Closes one end of a robot car's box body and carries the owner's sensors. The same piece must suit front and rear: 4,000 a year.

Datum: middle of the upright outer face, x across, y up, depth measured back into the car.

- It slips over two side walls whose outer faces are at x = ±66 mm. Their flanges are 41 mm apart over the outside, with M3 threads at x = ±58 mm, depth 21.5 mm, above and below.
- The walls' ends start at depth 2.2 mm, upright for 19.4 mm, then slope back at 38 degrees to level.
- Deck and floor edges lie at depth 29.75 mm.
- The body must stay behind the 60 mm tyres, whose axles are at depth 23 mm, y = 0.
- Nothing may reach below y = -24 mm.
- Sensors fix with M3 screws, facing ahead or tilted; two cable openings at least 10 mm across.
- The walls carry a powder coat about 0.06 mm thick, which isn't in the sizes above.

Following the walls' ends gives five flats: an upright face 21.5 mm high, two slopes and two level flanges. That is four bends in one laser-cut blank of 1.5 mm 5052-H32, with no joints. The slopes also keep the corners behind the tyres.

Inside, the flanges are 41.6 mm apart, so each side has 0.3 mm over the wall. The wall's powder coat and the panel's own take 0.12 mm and leave 0.18 mm to slide.

Upper screw holes are plain, 3.8 mm. The lower ones are countersunk, since a 3 mm cap head would reach y = -25.3 mm.

For sensors there are five M3 holes in each flange, nine in each slope, and on the face two 7 mm holes, each ringed by four of 3.4 mm. The lower flange's five must stay empty: a pan head or nut under them, 2.4 mm high, would reach y = -24.7 mm. The upper and lower holes of each ring end about 0.9 mm from a bend and would be pulled oval, so they are drilled after folding. Cables pass through two 12 mm openings, 46 mm apart.

CAD program (CadQuery, mm):

```python
"""End panel. Its upright face lies on z = 0, with x across the car and y up; the flanges run to +z."""

from math import radians, tan
import cadquery as cq

BOX_L, BOX_W, BOX_H = 208, 132, 44
SHEET, BEND_R, SEAM = 1.5, 1.5, 0.5
DECK_L, CORNER_R = 148.5, 1
M3_CLEAR = 3.4
SCREW_HOLE_D = 3.8  # under the panel screws' heads: room for the coat and the bends' scatter
END_SCREW_X = 82.5
SCREW_Y = 58
SUNK_HOLE_D, SINK_D = 3.6, 5.6  # for the lower, countersunk screws: 90 degree seats, two thirds of the sheet deep, centre the panel on the walls
FACE_H, BEVEL = 21.5, 38
END_FIT = 0.3  # over each wall flange: two coats of powder and 0.18 of sliding play, which the screws take up
END_H = BOX_H + 2 * END_FIT
BEVEL_RISE = (END_H - FACE_H) / 2
BEVEL_RUN = BEVEL_RISE / tan(radians(BEVEL))
END_DEPTH = (BOX_L - DECK_L) / 2 - SEAM
END_HOLE_DEPTH = BOX_L / 2 - END_SCREW_X
FLANGE_HOLES, FLANGE_PITCH = 5, 17.5
BEVEL_HOLES, BEVEL_PITCH, BEVEL_HOLE_D = 9, 14.6, 3.6
PORT_D, PORTS = 12, (25.5, -20.5)
CLUSTER_Y, CLUSTER_D, CLUSTER_R, CLUSTER_HOLE_D, CLUSTER_HOLES = 44, 7, 6.7, M3_CLEAR, 4


def box_outline(inset):
    """The box seen from the side, about its middle, inset from the end panels' outer skin."""
    x, z = BOX_L / 2 - inset, END_H / 2 - inset
    top = BOX_L / 2 - BEVEL_RUN - inset * tan(radians(BEVEL / 2))
    face = FACE_H / 2 - inset * tan(radians((90 - BEVEL) / 2))
    return [(x, -face), (x, face), (top, z), (-top, z), (-x, face), (-x, -face), (-top, -z), (top, -z)]


panel = (
    cq.Workplane("YZ")
    .polyline([(up, BOX_L / 2 - along) for along, up in box_outline(0)])
    .close()
    .extrude(BOX_W / 2, both=True)
    .edges("|X")
    .fillet(BEND_R + SHEET)
    .faces("<X or >X")
    .shell(-SHEET)
    .intersect(cq.Workplane("XY").box(2 * BOX_W, 2 * BOX_H, 2 * END_DEPTH))
)
panel = panel.edges("|Y").edges(">Z").fillet(CORNER_R)

panel = (
    panel.copyWorkplane(cq.Workplane("XY"))
    .pushPoints([(x, 0) for x in PORTS])
    .circle(PORT_D / 2)
    .cutBlind(SHEET)
)
for x in (-CLUSTER_Y, CLUSTER_Y):
    cluster = cq.Workplane("XY", origin=(x, 0, 0))
    panel = panel.copyWorkplane(cluster).circle(CLUSTER_D / 2).cutBlind(SHEET)
    panel = (
        panel.copyWorkplane(cluster)
        .polarArray(CLUSTER_R, 0, 360, CLUSTER_HOLES)
        .circle(CLUSTER_HOLE_D / 2)
        .cutBlind(SHEET)
    )

for up in (1, -1):
    bevel = cq.Workplane(
        cq.Plane((0, up * (FACE_H + BEVEL_RISE) / 2, BEVEL_RUN / 2), (1, 0, 0), (0, up * BEVEL_RUN, -BEVEL_RISE))
    )
    panel = panel.copyWorkplane(bevel).rarray(BEVEL_PITCH, 1, BEVEL_HOLES, 1).hole(BEVEL_HOLE_D, SHEET)

    flange = cq.Workplane(cq.Plane((0, up * END_H / 2, END_HOLE_DEPTH), (1, 0, 0), (0, up, 0)))
    panel = panel.copyWorkplane(flange).rarray(FLANGE_PITCH, 1, FLANGE_HOLES, 1).hole(M3_CLEAR, SHEET)
    screws = panel.copyWorkplane(flange).rarray(2 * SCREW_Y, 1, 2, 1)
    if up > 0:
        panel = screws.hole(SCREW_HOLE_D, SHEET)
    else:
        panel = screws.cskHole(SUNK_HOLE_D, SINK_D, 90, SHEET)

result = panel
```
